A wheel's gearbox sits between the two thin wooden decks of a small robot car, and this part holds it there. Datum: on the lower deck, under the middle of the gearbox's bolts, in the plane of its inboard face.

- Gearbox: flat vertical face, two M3 bolts 3.25 and 20.75 mm above the datum.
- Lower deck: 2 mm MDF. M3 screws can go anywhere 5 to 9 mm inboard.
- Upper deck: 2 mm MDF, underside at 24 mm. It needs support here. The part may enter it, but a battery lies on top.
- Load: the wheel pushes up with 31 N, 28.5 mm outboard. Neither deck can take that as bending.
- Room: 18 mm inboard, 17 mm forward, 13 mm rearward, except for a 6 mm post 15.5 mm forward and 14 mm inboard.
- 6,000 a year; one die is affordable.

The wheel's moment is 31 x 28.5 = 880 N mm. Held by its feet alone, a 1.2 mm bracket would see 880 / 3.84 = 230 MPa at the bend, about the yield of mild steel, and would twist the deck. So the part spans both decks and turns the moment into some 36 N in the plane of each.

It is stamped from 1.2 mm DC01 and zinc plated. The upright plate is 25 mm wide. Its shoulders bear the upper deck at 24 mm, and a 10 mm tenon rises 1.8 mm into it, below the battery. The tenon's corners are chamfered so the deck drops on.

Two feet, 8 mm wide and 11 mm long, take a screw each, 6.5 mm inboard. The lower bolt is so near the deck that a bend would run into its hole. Between the feet the plate therefore stays straight, as a 6.4 mm tongue that ends 0.2 mm above the deck.

The part in CadQuery (millimetres):

```python
"""Motor clamp. The upright's outer face is y = 0; the feet lie on z = 0 and point to +y. Its shoulders bear the upper deck."""

import cadquery as cq

DECK_GAP = 24
M3_HOLE = 3.2
BOLT_PITCH = 17.5
CLAMP_T, CLAMP_R, CLAMP_W = 1.2, 1.2, 25
CLAMP_FOOT_W, CLAMP_FOOT_L, CLAMP_HOLE_Y, CLAMP_CORNER = 8, 11, 6.5, 1.5
CLAMP_TONGUE_W, CLAMP_TONGUE_Z, CLAMP_RELIEF = 6.4, 0.2, 3
TENON_W = 10
TENON_H = 1.8
TENON_LEAD = 0.8
CLAMP_HOLE_X = (CLAMP_W - CLAMP_FOOT_W) / 2
CLAMP_BOLTS_Z = [(DECK_GAP + way * BOLT_PITCH) / 2 for way in (-1, 1)]

half, inner, top = CLAMP_W / 2, CLAMP_W / 2 - CLAMP_FOOT_W, DECK_GAP + TENON_H
section = (
    cq.Workplane("YZ")
    .polyline([(0, 0), (CLAMP_FOOT_L, 0), (CLAMP_FOOT_L, CLAMP_T), (CLAMP_T, CLAMP_T), (CLAMP_T, top), (0, top)])
    .close()
    .extrude(half, both=True)
    .edges(cq.selectors.NearestToPointSelector((0, CLAMP_T, CLAMP_T)))
    .fillet(CLAMP_R)
    .edges(cq.selectors.NearestToPointSelector((0, 0, 0)))
    .fillet(CLAMP_R + CLAMP_T)
)

side = [(inner, CLAMP_RELIEF), (inner, 0), (half, 0), (half, DECK_GAP), (TENON_W / 2, DECK_GAP), (TENON_W / 2, top)]
face = (
    cq.Workplane("XZ")
    .polyline(side + [(-x, z) for x, z in side[::-1]])
    .close()
    .extrude(-CLAMP_FOOT_L)
    .edges("|Y and >Z")
    .chamfer(TENON_LEAD)
)
clamp = section.intersect(face).edges("|Z").edges(">Y").chamfer(CLAMP_CORNER)

# the tongue for the lower bolt stays straight
tongue = cq.Workplane(origin=(0, 0, CLAMP_TONGUE_Z)).box(
    CLAMP_TONGUE_W, CLAMP_T, CLAMP_RELIEF, centered=(True, False, False)
)
bolt_holes = (
    cq.Workplane("XZ")
    .pushPoints([(0, z) for z in CLAMP_BOLTS_Z])
    .circle(M3_HOLE / 2)
    .extrude(-CLAMP_T)
)
foot_holes = (
    cq.Workplane("XY")
    .pushPoints([(CLAMP_HOLE_X, CLAMP_HOLE_Y), (-CLAMP_HOLE_X, CLAMP_HOLE_Y)])
    .circle(M3_HOLE / 2)
    .extrude(CLAMP_T)
)

result = clamp.union(tongue).cut(bolt_holes).cut(foot_holes)
```
